- Covers the right half of a robot's lift column and its lift motor.
- Datum: the robot's main axis, x right, y to the rear, z up from the bench. The turntable below has its top at z 44 and its edge at radius 178.
- Motor: 56.4 square about y 112, z 74, from x 42 to 98; its encoder, 32 across, reaches x 110.
- Fixing: M4 threads in the column's side face, x 42, at y 109 and z 261, 461, 661.
- Top: a light band and cap from z 775, whose edges lie about 1.5 outside x 56, y 76 and radius 176.
- Left: a matching cover meets it at x 0 at the back, with slots every 40 from z 81 to 721; their lines should run on.
- Front: the arm travels with its rear face at y 72. The slot for its carriage stays open to x 27. A bright strip 15 wide and 2 thick, x 27 to 42, y 75 to 77, is bonded on.
- Hand loads only; ethanol wipes; 150 a year.

A shell 730 mm tall at 150 a year does not repay a hard mould, so it is vacuum-cast polyurethane from a soft tool, then painted. The wall is 3.5 mm, and the shape opens along +X.

The motor sets the flare. The side starts 134 mm from the axis at the turntable and narrows in one curve to 56 mm under the cap. The back follows a 176 mm radius, inside the turntable's edge; the motor's rear corner reaches 171 mm and clears the inner wall by about 1.4 mm. The 5.2 mm holes let the cover sit up to 0.6 mm forward on its M4 screws, which takes 0.5 mm from the gap and leaves 0.9 mm. Hung askew, forward at the lowest screw and back at the top one, the cover comes 1.2 mm forward at the motor's foot, and 0.4 mm stays clear. Behind the other grooves the wall steps in by 1 mm to keep its thickness. Behind the one at z 81 such a step would leave only 0.4 mm before any play, and the wall could touch the motor, so there it has no step and is 2.5 mm thick. The front stands at y = 76, 4 mm behind the moving arm.

Three 15 mm bosses reach in to the column. Their 9 mm tunnels bring the screw heads to within 4 mm of its face, so short M4 screws hold the cover. Grooves 1 mm deep round the back and 0.3 mm lines across the front carry on the slots. Both run level, along the pull. A shallow step takes the bright strip.

The model, in CadQuery:

```python
"""Flared cover."""

import cadquery as cq

BASE_R = 178
FOOT_Z = 44
FRONT_Y = 76
BACK_R = 176
TOP_Z = 775
HEIGHT = 800
COVER_WALL = 3.5
CHANNEL, TRIM_W, COVER_Z = 27, 15, FOOT_Z + 1
FLARED_SIDE = [(134, FOOT_Z), (80, 377), (56, TOP_Z)]
SLOT_ZS = [81 + 40 * k for k in range(17)]
COVER_HOLES = [(109, z) for z in (261, 461, 661)]
SPINE_X = 42
SPINE_Y = 106


def block(x0, x1, y0, y1, z0, z1):
    return cq.Workplane("XY", origin=(x0, y0, z0)).box(x1 - x0, y1 - y0, z1 - z0, centered=False)


def posts(points, d, start, end):
    """Round bars along x; points are (y, z)."""
    return cq.Workplane("YZ", origin=(start, 0, 0)).pushPoints(points).circle(d / 2).extrude(end - start)


def column_half(side, inset):
    """What lies between the column's middle, its flat front, its round back and one bowed side."""
    bow = [(x - inset, z) for x, z in side]
    half = (
        cq.Workplane("XZ", origin=(0, FRONT_Y + inset, 0))
        .moveTo(*bow[0])
        .spline(bow[1:], includeCurrent=True)
        .lineTo(0.3, TOP_Z)
        .lineTo(0.3, FOOT_Z)
        .close()
        .extrude(-BACK_R)
        .intersect(cq.Workplane("XY").circle(BACK_R - inset).extrude(HEIGHT))
    )
    half = half.edges().filter(lambda e: e.Length() > 700 and e.Center().x > 1).fillet(5 - inset)
    ring = cq.Workplane("XY").circle(BACK_R + 1).circle(BACK_R - inset - 1).extrude(4)
    for z in SLOT_ZS[1:] if inset else SLOT_ZS:  # grooves carry the slots on round the back; no step inside at the motor
        half = half.cut(ring.translate((0, 0, z - 2)))
    return half


def column_shell(side):
    return (
        column_half(side, 0)
        .cut(column_half(side, COVER_WALL))
        .cut(block(0, CHANNEL + 4, 0, SPINE_Y, 0, HEIGHT))
        .cut(block(0, CHANNEL + TRIM_W + 0.2, 0, FRONT_Y + 1, 0, HEIGHT))  # the trim's seat
        .cut(block(-BASE_R, BASE_R, 0, BASE_R, 0, COVER_Z))
    )


def side_x(side, z):
    """The bowed side's x at height z, found by halving."""
    bow = cq.Edge.makeSpline([cq.Vector(x, h, 0) for x, h in side])
    low, high = 0.0, 1.0
    for _ in range(40):
        middle = (low + high) / 2
        if bow.positionAt(middle).y < z:
            low = middle
        else:
            high = middle
    return bow.positionAt(low).x


# fine lines across the front
lines = (
    cq.Workplane("XZ", origin=(0, FRONT_Y, 0))
    .pushPoints([(BACK_R / 2, z) for z in SLOT_ZS])
    .rect(BACK_R, 1)
    .extrude(0.3, both=True)
)
cover = column_shell(FLARED_SIDE).cut(lines)

for y, z in COVER_HOLES:
    cover = cover.union(posts([(y, z)], 15, SPINE_X, side_x(FLARED_SIDE, z) - 2))
cover = cover.cut(posts(COVER_HOLES, 5.2, SPINE_X, BACK_R))
cover = cover.cut(posts(COVER_HOLES, 9, SPINE_X + 4, BACK_R))

result = cover
```
